- The lid of an outer-rotor drone motor. It joins magnet ring, shaft and propeller.
- Datum: the propeller hub's seat, z = 0, on the shaft's axis.
- Magnet ring: 148 mm outside, 144 mm bore, top at z = -12; bonded.
- Shaft: 17 mm, pressed in, with a head above the seat that takes the lift.
- The stator inside stands still. Its steel reaches z = -19, and its coils z = -14 out to radius 65.5 mm.
- On the upper bearing lies a wave spring, 1.2 mm high at work and 0.3 mm pressed flat, and on that a shim, which ends at z = -16.5 and bears against this part.
- Propeller: four M5 screws at (±15, ±17).
- Load: 560 N lift and 42 N m, at up to 2,300 rpm. Balance must be adjustable.
- Cooling air has to leave near the rim. Rain gets in.
- 4,000 a year.

What matters here is that ring and shaft run on one axis. The cap is die-cast in A380, and then the shaft bore and the ring's register are turned in one chucking.

Fourteen vanes stand on the magnet ring and reach 5.5 mm into it, turned to 143.94 mm for the bond. Between them stay slots 3.5 mm high, through which the air leaves. The vanes lie outside the coils and end 1.5 mm above the stator's steel.

The shell is about 5 mm thick in the middle and thinner toward the rim. Four ribs tie the hub to the rim and keep 3 mm above the coils. The hub is 16.5 mm long, from the seat down to the shim.

Four bosses take the propeller's M5 threads. At 42 N m each screw passes on about 460 N. Four M3 threads at 62 mm radius hold balancing screws.

The part in build123d (millimetres):

```python
"""Bell cap. The propeller hub's seat, z = 0 in the brief, lies at z = 104 here."""

import functools
import math
from build123d import *

DRAFT = 1
DIE_DRAFT = 2
MOTOR_D = 148
STACK = (60, 85)
RING_Z, RING_BORE, CAP_TOP, CAP_VANES = (55, 92), 144, 104, 14
RING_SEAT = RING_BORE - 0.06
SHAFT_D = 17
BEARING_W = 10
BEARING_Z = (40, 76)
PRELOAD_SPRING, SHIM_T = (17.8, 21.6, 0.3, 1.2), 0.3  # bore, outside, sheet, working height
BALANCE_R, BALANCE_Z = 62, 101.3
HUB_BOLTS = [(x, y) for x in (-15, 15) for y in (-17, 17)]
PITCH = {3: 0.5, 4: 0.7, 5: 0.8, 6: 1, 8: 1.25}
Z = Vector(0, 0, 1)


def facing(at, out):
    """A place whose z points along out."""
    return Location(Plane(Vector(at), z_dir=Vector(out)))


def polar(r, angle):
    return r * math.cos(math.radians(angle)), r * math.sin(math.radians(angle))


def outline(points, radius=0):
    with BuildSketch() as sketch:
        with BuildLine():
            Polyline(points, close=True)
        make_face()
        if radius:
            fillet(sketch.vertices(), radius)
    return sketch.face()


def oblong(x0, x1, y0, y1, radius=0):
    return outline([(x0, y0), (x1, y0), (x1, y1), (x0, y1)], radius)


def prism(face, z0, z1, draft=0, plane=Plane.XY):
    """A face drawn from z0 to z1; with draft it narrows on the way."""
    with BuildPart() as body:
        extrude(face, abs(z1 - z0), taper=draft)
    solid = body.solid() if body.solid().center().Z * (z1 - z0) > 0 else body.solid().mirror(Plane.XY)
    return plane.location * Pos(0, 0, z0) * solid


def post(at, d, z0, z1, draft=DRAFT):
    """A round boss or core pin, d across at z0, narrowing toward z1."""
    plane, h = Plane((*at, z0), z_dir=(0, 0, z1 - z0)), abs(z1 - z0)
    return Solid.make_cone(d / 2, d / 2 - h * math.tan(math.radians(draft)), h, plane) if draft else Solid.make_cylinder(d / 2, h, plane)


def rib(a, b, t, z0, z1, draft=DRAFT):
    a, b = Vector(a), Vector(b)
    n = Z.cross(b - a).normalized() * (t / 2)
    return prism(outline([a - n, b - n, b + n, a + n]), z0, z1, draft)


def turned(profile):
    """Points (radius, z) revolved about z."""
    with BuildPart() as body:
        revolve(Plane.XZ * outline(profile), Axis.Z)
    return body.solid()


def ring(bore, d, z0, z1):
    return turned([(bore / 2, z0), (d / 2, z0), (d / 2, z1), (bore / 2, z1)])


def hole(at, along, d, depth, **finish):
    return {"at": tuple(at), "along": tuple(along), "d": d, "depth": depth, **finish}


def tapped(at, along, size, depth):
    """A hole tapped to depth, and drilled two pitches deeper."""
    return hole(at, along, round(size - PITCH[size] + 0.01, 1), depth + 2 * PITCH[size], tap=size, tap_depth=depth)


def drill(holes):
    """Cuts the holes, with their drill points, from the part being built."""
    for h in holes:
        r, depth = h.get("ream", h["d"]) / 2, h["depth"]
        mouth = [(h["tap"] / 2, 0), (h["tap"] / 2, h["tap_depth"]), (r, h["tap_depth"])] if "tap" in h else [(r, 0)]
        if "countersink" in h:
            mouth = [(h["countersink"] / 2, 0), (r, h["countersink"] / 2 - r)]
        add(facing(h["at"], h["along"]) * turned([(0, 0), *mouth, (r, depth), (0, depth + 0.6 * r)]), mode=Mode.SUBTRACT, clean=False)


def cut(*solids):
    add(list(solids), mode=Mode.SUBTRACT)


CAP_NOSE = BEARING_Z[1] + BEARING_W + PRELOAD_SPRING[3] + SHIM_T
VANE_FOOT = STACK[1] + 1.5  # clear of the stator even with the wave spring pressed flat
BALANCE_SCREWS = [polar(BALANCE_R, a) for a in range(0, 360, 90)]


@functools.cache
def bell_cap_casting():
    """The rotor's lid. It stands on the magnet ring by vanes, between which the cooling air leaves."""
    r = MOTOR_D / 2
    with BuildPart() as cap:
        add(turned([(8, CAP_TOP), (34, CAP_TOP), (40, CAP_TOP - 2), (r - 3, CAP_TOP - 4), (r - 0.2, CAP_TOP - 6), (r, 95.5), (r - 7, 95.5), (r - 8, CAP_TOP - 6.5),
                    (38, CAP_TOP - 5),
                    (13.5, CAP_TOP - 5), (13, 91), (11.2, 90), (11, CAP_NOSE - 0.5), (7.4, CAP_NOSE - 0.5)]))
        add([Rot(0, 0, 360 * k / CAP_VANES) * prism(oblong(r - 6, r - 0.6, -6, 6, 1), 95.5, VANE_FOOT, DIE_DRAFT) for k in range(CAP_VANES)])
        add([rib(polar(12, a), polar(r - 6, a), 2.6, CAP_TOP - 4.8, 93, 3) for a in range(0, 360, 90)])
        add([post(at, 11, CAP_TOP - 4, 92, 3) for at in HUB_BOLTS])
        add([post(at, 8, CAP_TOP - 5, z, 3) for at in BALANCE_SCREWS for z in (BALANCE_Z, 94)])
        cut(*(post(at, 3.8, CAP_TOP, CAP_TOP - 9, 3.3) for at in HUB_BOLTS))
    return cap.part


CAP_HOLES = [*(tapped((x, y, CAP_TOP), -Z, 5, 14) for x, y in HUB_BOLTS), *(tapped((x, y, BALANCE_Z), -Z, 3, 8.5) for x, y in BALANCE_SCREWS)]

with BuildPart() as cap:
    add(bell_cap_casting())
    cut(post((0, 0), SHAFT_D, 80, 110, 0), post((0, 0), 26, 80, CAP_NOSE, 0), ring(RING_SEAT, 160, 80, RING_Z[1]))
    drill(CAP_HOLES)

result = cap.part
```
